Right half of the shell round a toy's drive. Datum: hind axle at the middle plane; x to tail, y up, z outward (mm).

- Axle journal: 8 diameter, flange z 9.8; leg hub 9.4, enters to z 12.5.
- Motor: 20.1 round, 15.1 high, 25 long; face x -27.5, axis y 3.3.
- Gear pins 2 x 20: (-17.4, 3.3), (-11.64, -4.56); gears end z 6.6, 7.6.
- Tray hooks: 5.7 wide, x -32.2, -8.7, y 22.3 to 25.1; nose to z 4.7, y 23.2 up, with the lid's M2 nut at x -51.9.
- Switch at x 14.2: bracket's underside y 21.2, knob to z 2.5.
- Lid: seat y 27.4, ends x 8.8; its tongue reaches under the rear deck to x 10.9.
- Front leg: 5.25 holes, x -44.5 and -29.5, z 12.8 to 19.3.
- Head, tail: slots 4.6 x 8.8 in 1.3 walls at (-57, 4), (18, 5.7).
- Left half: 2.2 x 8 screws at (-52.8, 15.2), (13.5, 15.2), (-20.7, -10), joint z -1.5.
- 138 g toy falls 0.8 m; 100,000 yearly.

One moulding must locate the whole drive, so I injection mould it in ABS with 1.4 mm walls and give it seats for axle, motor and gear pins.

The axle runs in a plain 8.2 mm bore. Outside it, a recess takes the leg's hub. Ribs shaped to the can hold the motor, and further ribs stop it at both ends. The gear pins stand in holes with six flats, 1.96 mm across, which grip them upright while the gears go on. Their bosses end 0.2 and 0.15 mm from the gears.

Two split pegs of 5.1 mm carry the front leg. Small windows beside them let the mould form the barbs from inside, without slides. Flanged half studs at front and rear fill the slots of head and tail.

The screw bosses stand 1.5 mm past the middle plane and end in 1 mm spigots, which locate the left half. A stepped rib under the switch's bracket takes a push on the knob.

CAD program (FreeCAD, mm):

```python
"""Right housing. It is drawn with z outward, as in the brief, and mirrored at the end: the result's outside faces -Z."""

import FreeCAD as App
import Part
from FreeCAD import Vector
from math import acos, atan2, cos, degrees, dist, radians, sin, tan

WALL = 1.4
RIB = 1.0  # at its free edge
DRAFT = 1.0
RIB_DRAFT = 0.6
LEAD = 0.3  # lead-in chamfers
PRESS = 0.04
PLAY = 0.12  # the least clearance between two mouldings that slide together
BARB_RAMP, BARB_LAND = 35, 0.15  # a barb's back face, in degrees from its pin, lets go under a firm pull
FRONT, REAR, TOP, BELLY = -57, 18, 29, -14.4
MIDDLE = (FRONT + REAR) / 2
TRUNK_HALF, TRUNK_EDGE, TRUNK_CORNER, TRUNK_CORNER_Y, BELLY_R = 12.5, 3.5, 12, -1.3, 220
BULGE_FRONT, BULGE_REAR, BULGE_HALF, BULGE_EDGE, BULGE_CORNER = -51.7, 12, 18, 4, 6.5
BULGE_LOW, BULGE_WAIST, BULGE_WAIST_R = 8.7, 10.1, 200
LID_SEAT, LID_END, TOP_EDGE = 27.4, 8.9, 0.8
DECK = LID_SEAT + PLAY  # underside of the rear deck, under which the lid's tongue slides
SCREWS = [(-52.8, 15.2), (13.5, 15.2), (-20.7, -10)]
SCREW_PILOT = 1.5
SCREW_BOSS = 4.4
SPIGOT = 1
BOSS_JOINT = 1.5  # the bosses meet to the left of the parting, so that the left half's, which are wider, stay clear of the middle gear
LATCH_X, LATCH_W, LATCH_LOW, LATCH_TOP, LATCH_SLIT, LATCH_SLIT_LOW = (-32.2, -8.7), 6.3, 22.2, 25.2, 1, 20.3
LUG_LOW, LUG_TOP, LUG_W, LUG_TOP_W, LUG_OUT, LUG_WALL = 22.4, 26.8, 9.2, 8.4, 21.5, 1.2
BOSS_D, BOSS_OUT, BOSS_RECESS = 15.5, 18.5, 10
BEARING_D, BEARING_COLLAR, BEARING_IN, BEARING_OUT = 8.2, 11, 10, 12.1
PEG_X, PEG_PITCH, PEG_PAD, PEG_PAD_H, PEG_CATCH, PEG_TIP = -44.5, 15, 12.8, 7, 19.3, 21.1
PIN_D = 5.1
PIN_SLOT = 1.9
PIN_BARB = 6
PIN_BARB_W = 3.7
HEAD_STUD_Y, TAIL_STUD_Y = 4, 5.7
STUD_NECK_H, STUD_NECK_HALF, STUD_GAP, STUD_H, STUD_HALF, STUD_T = 4.4, 4.2, 1.5, 7.2, 6.1, 1.4
CRADLE_X, CRADLE_TOP, MOTOR_FLOAT = (-44.5, -36.5), 8, 0.15  # motor ribs
MOTOR_D = 20.1
MOTOR_FLATS = 15.1
MOTOR_L = 25
MOTOR_BOSS = 6.1
MOTOR_FACE, MOTOR_Y = -27.5, 3.3
MODULE = 0.5
PINION_TEETH = 9
MIDDLE_TEETH = 30
OUTPUT_TEETH = 41
CROWN_AT = (-17.4, MOTOR_Y)
CROWN_END = -6.6
CROWN_FLOAT = 0.2
MIDDLE_END = -7.6
GEAR_PIN_D = 2
GEAR_BOSS = 4.4
END_FLOAT = 0.15
GEAR_PIN_FLOOR = TRUNK_HALF - WALL
NOSE_HALF, NOSE_LOW = 4.7, 23.2
BRACKET_WALL = 1.2
LID_SCREW_X = -51.9
LID_CLEAR = 2.3
SWITCH_X = 14.2
SWITCH_L = 11.6
SWITCH_H = 5
SWITCH_TRAVEL = 2.5
KNOB_L = 2.5
KNOB_W = 2
SWITCH_PLAY = 0.16  # under the deck
SWITCH_BASE = DECK - SWITCH_PLAY - SWITCH_H
SWITCH_RIB_TIP, SWITCH_RIB_LEAD = 4, 0.6  # the housing's ribs under the switch, from the parting


def polar(radius, angle, centre=(0, 0)):
    return centre[0] + radius * cos(radians(angle)), centre[1] + radius * sin(radians(angle))


def bearing(a, b):
    return degrees(atan2(b[1] - a[1], b[0] - a[0]))


def slope(angle):
    return tan(radians(angle))


def corner(a, to_a, b, to_b):
    """The point that lies to_a from a and to_b from b, on the left of the way from a to b."""
    d = dist(a, b)
    return polar(to_a, bearing(a, b) + degrees(acos((to_a**2 + d**2 - to_b**2) / (2 * to_a * d))), a)


MIDDLE_AT = corner((0, 0), MODULE * (OUTPUT_TEETH + PINION_TEETH) / 2, CROWN_AT, MODULE * (MIDDLE_TEETH + PINION_TEETH) / 2)
PEGS = [(PEG_X, 0), (PEG_X + PEG_PITCH, 0)]


def polygon(points):
    """The face inside a closed run of straight lines."""
    return Part.Face(Part.makePolygon(points + points[:1]))


def outline(circles, inset=0, z=0):
    """The wire of a belt laid round the circles, at height z."""
    circles = [(x, y, r - inset) for x, y, r in circles]
    pairs = list(zip(circles, circles[1:] + circles[:1]))
    normals = [bearing(a, b) - degrees(acos((a[2] - b[2]) / dist(a[:2], b[:2]))) for a, b in pairs]
    edges = []
    for (a, b), before, after in zip(pairs, normals[-1:] + normals, normals):
        turn = (after - before) % 360 - (360 if a[2] < 0 else 0)
        edges.append(Part.Arc(*(Vector(*polar(a[2], before + turn * t, a), z) for t in (0, 0.5, 1))).toShape())
        edges.append(Part.LineSegment(Vector(*polar(a[2], after, a), z), Vector(*polar(b[2], after, b), z)).toShape())
    return Part.Wire(edges)


def oblong(x0, x1, y0, y1, r=0.3):
    return [(x0 + r, y0 + r, r), (x1 - r, y0 + r, r), (x1 - r, y1 - r, r), (x0 + r, y1 - r, r)]


def pad(circles, base, tip, edge=0, inset=0, draft=DRAFT):
    """An outline drawn from base to tip with draft, its tip rounded by edge; with inset, the room inside such a wall."""
    way = 1 if tip > base else -1
    tip -= way * max(inset, 0)
    solid = Part.makeLoft([outline(circles, inset + abs(z - base) * slope(draft), z) for z in (base, tip)], True, True)
    if edge - inset > 0.1:
        solid = solid.makeFillet(edge - inset, [e for e in solid.Edges if abs(e.CenterOfMass.z - tip) < 0.001])
    return solid


def post(at, d, base, tip, edge=0, draft=DRAFT):
    r = d / 2
    solid = turned([(0, base), (r, base), (r - abs(tip - base) * slope(draft), tip), (0, tip)], at)
    if edge:
        solid = solid.makeFillet(edge, [e for e in solid.Edges if abs(e.CenterOfMass.z - tip) < 0.001])
    return solid


def rib(a, b, thickness, root, tip):
    """A rib from a to b, of that thickness at its free edge."""
    r = thickness / 2 + abs(tip - root) * slope(RIB_DRAFT)
    return pad([(*a, r), (*b, r)], root, tip, draft=RIB_DRAFT)


def turned(profile, at=(0, 0)):
    """A (radius, z) profile revolved about Z."""
    face = polygon([Vector(0, r, z) for r, z in profile])
    return face.revolve(Vector(0, 0, 0), Vector(0, 0, 1), 360).translated(Vector(at[0], at[1], 0))


def bore(at, d, mouth, floor, draft=0):
    """A hole with a lead-in at its mouth; with draft, d is its size at the floor."""
    way = 1 if floor > mouth else -1
    r = d / 2 + abs(floor - mouth) * slope(draft)
    return turned([(0, mouth), (r + LEAD, mouth), (r, mouth + way * LEAD), (d / 2, floor), (0, floor)], at)


def hexagon(at, across_flats, z0, z1):
    r = across_flats / 2 / cos(radians(30))
    return polygon([Vector(*polar(r, 60 * i, at), z0) for i in range(6)]).extrude(Vector(0, 0, z1 - z0))


def barrel(at, angle, start, end, width, top, r):
    """A round-backed bar on z = 0, from start to end along a line through at; both ends have draft."""
    lean = top * slope(DRAFT)
    section = [(-width / 2, 0), (width / 2, 0), (width / 2 - lean, top), (lean - width / 2, top)]
    bar = polygon([Vector(start - 1, y, z) for y, z in section]).extrude(Vector(end - start + 2, 0, 0))
    # The two long upper edges
    bar = bar.makeFillet(r, [e for e in bar.Edges if abs(e.CenterOfMass.z - top) < 0.001 and abs(e.CenterOfMass.y) > 0.1])
    bar = bar.common(pad(oblong(start, end, -width, width), 0, top + 1))
    return bar.rotated(Vector(0, 0, 0), Vector(0, 0, 1), angle).translated(Vector(at[0], at[1], 0))


def pin_slot(at, tip, floor):
    return pad(oblong(at[0] - PIN_SLOT / 2, at[0] + PIN_SLOT / 2, at[1] - PIN_D, at[1] + PIN_D), tip, floor, draft=RIB_DRAFT)


def barb_crest(d, over, catch, tip):
    """Where a barb's back ramp ends."""
    return catch + (1 if tip > catch else -1) * (over - d) / 2 / slope(BARB_RAMP)


def barb_pair(d, over, catch, tip):
    """Barbs toward +X and -X. Each is an arc of its pin's own radius, so that all of it clears the hole at one deflection."""
    way, out, crest = 1 if tip > catch else -1, (over - d) / 2, barb_crest(d, over, catch, tip)
    foot = catch - way * 0.1 / slope(BARB_RAMP)
    barb = turned([(0, foot), (d / 2 - out - 0.1, foot), (d / 2, crest), (d / 2, crest + way * BARB_LAND), (d / 2 - out - 0.2, tip), (0, tip)], (out, 0))
    barb = barb.common(Part.makeBox(PIN_BARB, PIN_BARB_W, 100, Vector(PIN_SLOT / 4, -PIN_BARB_W / 2, -50)))
    return [barb, barb.rotated(Vector(0, 0, 0), Vector(0, 0, 1), 180)]


def split_pin(at, root, slot_floor, catch, tip):
    """A slotted pin with a barb on each prong, toward +X and -X."""
    way = 1 if tip > root else -1
    pin = turned([(0, root), (PIN_D / 2 + abs(catch - root) * slope(RIB_DRAFT), root), (PIN_D / 2, catch), (PIN_D / 2, tip - way * 0.8), (PIN_D / 2 - 0.5, tip), (0, tip)])
    pin = pin.multiFuse(barb_pair(PIN_D, PIN_BARB, catch, tip))
    pin = pin.cut(pin_slot((0, 0), tip, slot_floor))
    return pin.translated(Vector(at[0], at[1], 0))


def barb_windows(at, mouth, catch):
    """The two openings beside a split pin through which the mould reaches under its barbs."""
    grow = abs(catch - mouth) * slope(DRAFT)
    half, out = PIN_BARB_W / 2 + 0.1 + grow, PIN_D / 2 + 0.9 + grow
    windows = pad(oblong(-out, out, -half, half, half - 0.5), mouth, catch)
    windows = windows.cut(post((0, 0), PIN_D - 0.04, catch, mouth, draft=RIB_DRAFT))
    return windows.translated(Vector(at[0], at[1], 0))


def above(y, x0=FRONT - 9, x1=REAR + 9):
    """All that lies over a top face of the housing, which falls by its draft from the parting."""
    out = LUG_OUT * slope(RIB_DRAFT)
    return pad(oblong(x0 - out, x1 + out, y - out, TOP + 20), LUG_OUT, -1, draft=RIB_DRAFT)


def housing_body(inset=0):
    """Trunk and battery bulge as one solid; with inset, the room inside them."""
    high = TOP + 10
    trunk = [(FRONT + TRUNK_CORNER, TRUNK_CORNER_Y, TRUNK_CORNER), (MIDDLE, BELLY + BELLY_R, BELLY_R), (REAR - TRUNK_CORNER, TRUNK_CORNER_Y, TRUNK_CORNER),
             (REAR - 5, high, 5), (FRONT + 5, high, 5)]
    bulge = [(BULGE_FRONT + BULGE_CORNER, BULGE_LOW + BULGE_CORNER, BULGE_CORNER), ((BULGE_FRONT + BULGE_REAR) / 2, BULGE_WAIST - BULGE_WAIST_R, -BULGE_WAIST_R),
             (BULGE_REAR - BULGE_CORNER, BULGE_LOW + BULGE_CORNER, BULGE_CORNER), (BULGE_REAR - 5, high, 5), (BULGE_FRONT + 5, high, 5)]
    parts = []
    for circles, base, tip, edge in ((trunk, 0, TRUNK_HALF, TRUNK_EDGE), (bulge, TRUNK_HALF - 4, BULGE_HALF, BULGE_EDGE)):
        part = pad(circles, base, tip, edge, inset).cut(above(DECK if inset else TOP + 0.1))
        if not inset:
            top_face = max(part.Faces, key=lambda f: f.CenterOfMass.y)
            part = part.makeFillet(TOP_EDGE, [e for e in top_face.Edges if e.CenterOfMass.z > base + 0.1])
        parts.append(part)
    return parts[0].fuse(parts[1]).removeSplitter()


def stud_section(at, height, half, x0, x1):
    """Half of an oblong with round ends that stands across the parting from x0 to x1."""
    return barrel(at, 0, min(x0, x1), max(x0, x1), height, half, height / 2 - 0.3)


def housing_notches():
    """The notch for the tray's nose and the switch slot, both open to the parting."""
    return [pad(oblong(FRONT - 1, FRONT + WALL + 1, NOSE_LOW - 0.1, LID_SEAT + 1), 0, NOSE_HALF + 0.1, draft=RIB_DRAFT),
            barrel((SWITCH_X, 0), 90, LID_SEAT - 1, TOP + 1, KNOB_W + 0.8, (KNOB_L + SWITCH_TRAVEL) / 2 + 0.4, 0.7)]


def motor_cradle():
    """Two ribs that take the can, two stops before it and one behind it."""
    floor, back = TRUNK_HALF - 1, MOTOR_FACE - MOTOR_L
    low, high = -(MOTOR_D + 1) / 2, (MOTOR_D + 1) / 2
    wide = (MOTOR_FLATS + 0.5) / 2
    narrow = wide - (high - low) * slope(DRAFT)
    flats = polygon([Vector(back, MOTOR_Y + y, z) for y, z in ((-wide, low), (wide, low), (narrow, high), (-narrow, high))])
    can = Part.makeCylinder(MOTOR_D / 2 + 0.02, MOTOR_L, Vector(MOTOR_FACE, MOTOR_Y, 0), Vector(-1, 0, 0))
    can = can.common(flats.extrude(Vector(MOTOR_L, 0, 0)))
    ribs = [rib((x, BELLY), (x, CRADLE_TOP - RIB / 2), RIB, floor, 0).cut(can) for x in CRADLE_X]
    stop = MOTOR_FACE + RIB / 2 + MOTOR_FLOAT
    ribs.append(rib((stop, BELLY), (stop, -PIN_BARB_W / 2 - 1), RIB, floor, 0))
    ribs.append(rib((stop, MOTOR_Y + MOTOR_BOSS / 2 + 0.7), (stop, CRADLE_TOP), RIB, floor, 0))
    ribs.append(rib((FRONT, MOTOR_Y - 5), (back - RIB / 2 - MOTOR_FLOAT, MOTOR_Y - 5), RIB, floor, 0))
    return ribs


def switch_cradle():
    """A stepped rib from the rear screw's boss to the deck. It stands under and beside the switch's bracket, and takes a push on the knob."""
    ledge, end = SWITCH_BASE - BRACKET_WALL - PLAY, SWITCH_L / 2 + BRACKET_WALL + PLAY
    cradle = rib((SWITCH_X, SCREWS[1][1]), (SWITCH_X, DECK + RIB / 2), RIB, TRUNK_HALF - 1, SWITCH_RIB_TIP)
    step = [(ledge - SWITCH_RIB_LEAD, SWITCH_RIB_TIP), (TOP, SWITCH_RIB_TIP), (TOP, end), (ledge, end), (ledge, SWITCH_RIB_TIP + SWITCH_RIB_LEAD)]
    return cradle.cut(polygon([Vector(SWITCH_X - RIB, y, z) for y, z in step]).extrude(Vector(2 * RIB, 0, 0)))


def lug(inset, r):
    """The outline of the slotted lug over the axle, which narrows upward."""
    corners = ((-1, LUG_W, LUG_LOW + inset + r), (1, LUG_W, LUG_LOW + inset + r), (1, LUG_TOP_W, LUG_TOP - inset - r), (-1, LUG_TOP_W, LUG_TOP - inset - r))
    return [(way * (width / 2 - inset - r), y, r) for way, width, y in corners]


def housing_half():
    """What both halves have."""
    room = housing_body(WALL)
    room = room.cut(motor_cradle() + [switch_cradle()])
    room = room.cut(post((0, 0), BEARING_COLLAR, TRUNK_HALF - 1, BEARING_IN))
    shelf = NOSE_LOW - RIB / 2 - 0.2  # under the lid's nut, so that the screw can't push it in among the wiring
    room = room.cut(rib((FRONT, shelf), (LID_SCREW_X + 0.6, shelf), RIB, TRUNK_HALF - 1, LID_CLEAR / 2 + 0.2))

    half = housing_body().cut(above(LID_SEAT, x1=LID_END))
    # Studs for head and tail, cored from inside
    for x, y, way in ((FRONT, HEAD_STUD_Y, -1), (REAR, TAIL_STUD_Y, 1)):
        half = half.fuse(stud_section((x, y), STUD_NECK_H, STUD_NECK_HALF, -way, way * (STUD_GAP + 0.5)))
        half = half.fuse(stud_section((x, y), STUD_H, STUD_HALF, way * STUD_GAP, way * (STUD_GAP + STUD_T)))
        half = half.cut(stud_section((x, y), STUD_NECK_H - 2.4, STUD_NECK_HALF - 1.2, -way * 2, way * STUD_GAP))
    # Axle boss, peg pad and slotted lug
    half = half.fuse(post((0, 0), BOSS_D, TRUNK_HALF - 0.5, BOSS_OUT, 0.6))
    half = half.fuse(pad(oblong(PEG_X - 1.5, PEG_X + PEG_PITCH + 1.5, -PEG_PAD_H / 2, PEG_PAD_H / 2, 1), TRUNK_HALF - 0.5, PEG_PAD))
    half = half.fuse(pad(lug(0, 0.8), BULGE_HALF - 0.5, LUG_OUT, 0.3))
    half = half.cut(pad(lug(LUG_WALL, 0.2), LUG_OUT, BULGE_HALF))
    half = half.removeSplitter()
    half = half.cut([room, *housing_notches()])
    # Plain bearing, and the recess for the leg's hub
    half = half.cut([bore((0, 0), BEARING_D, BEARING_IN, BOSS_OUT), post((0, 0), BOSS_RECESS + 0.2, BOSS_OUT, BEARING_OUT)])
    # Latch windows, each with two slits
    for x in LATCH_X:
        reach = (LATCH_W - LATCH_SLIT) / 2
        windows = [Part.makeBox(2 * reach, LATCH_TOP - LATCH_LOW, WALL, Vector(x - reach, LATCH_LOW, BULGE_HALF - WALL))]
        for slit_x in (x - reach, x + reach):
            slit = outline(oblong(slit_x - LATCH_SLIT / 2, slit_x + LATCH_SLIT / 2, LATCH_SLIT_LOW, LATCH_TOP, 0.4), z=BULGE_HALF)
            windows.append(Part.Face(slit).extrude(Vector(0, 0, -WALL)))
        half = half.cut(windows)
    # Split pegs for the front leg
    for at in PEGS:
        half = half.fuse(split_pin(at, TRUNK_HALF - 0.5, PEG_PAD, PEG_CATCH, PEG_TIP))
        half = half.cut(barb_windows(at, TRUNK_HALF - WALL - 0.5, PEG_CATCH))
    return half.removeSplitter()


def screw_bosses(d, tip):
    """The three bosses, each run into the wall beside it."""
    body = housing_body(WALL / 2)
    bosses = []
    for (x, y), (dx, dy) in zip(SCREWS, ((-4, 0), (4, 0), (0, -4))):
        r = d / 2 + (BULGE_HALF - tip) * slope(RIB_DRAFT)
        bosses.append(pad([(x, y, r), (x + dx, y + dy, r * 0.6)], BULGE_HALF, tip, draft=RIB_DRAFT).common(body))
    return bosses


half = housing_half().multiFuse(screw_bosses(SCREW_BOSS, 0)).removeSplitter()
for at in SCREWS:
    half = half.fuse(post(at, SCREW_BOSS - 0.02, 0, -BOSS_JOINT, draft=RIB_DRAFT))
    half = half.fuse(post(at, SCREW_BOSS - 0.4, -BOSS_JOINT, -BOSS_JOINT - SPIGOT, 0.2, draft=0))  # the spigot locates the left half
    half = half.cut(bore(at, SCREW_PILOT, -BOSS_JOINT - SPIGOT, TRUNK_HALF - 2.5, RIB_DRAFT))
for at, tip in ((CROWN_AT, CROWN_FLOAT - CROWN_END), (MIDDLE_AT, END_FLOAT - MIDDLE_END)):
    half = half.fuse(post(at, GEAR_BOSS + 0.2, TRUNK_HALF - 1, tip, draft=RIB_DRAFT))
    # Six flats hold the pin upright until the left half shuts it in
    half = half.cut([post(at, GEAR_PIN_D + 2 * LEAD, tip, tip + 2 * LEAD, draft=30), hexagon(at, GEAR_PIN_D - PRESS, tip, GEAR_PIN_FLOOR)])

result = half.removeSplitter().mirror(Vector(0, 0, 0), Vector(0, 0, 1))
Part.show(result)
```
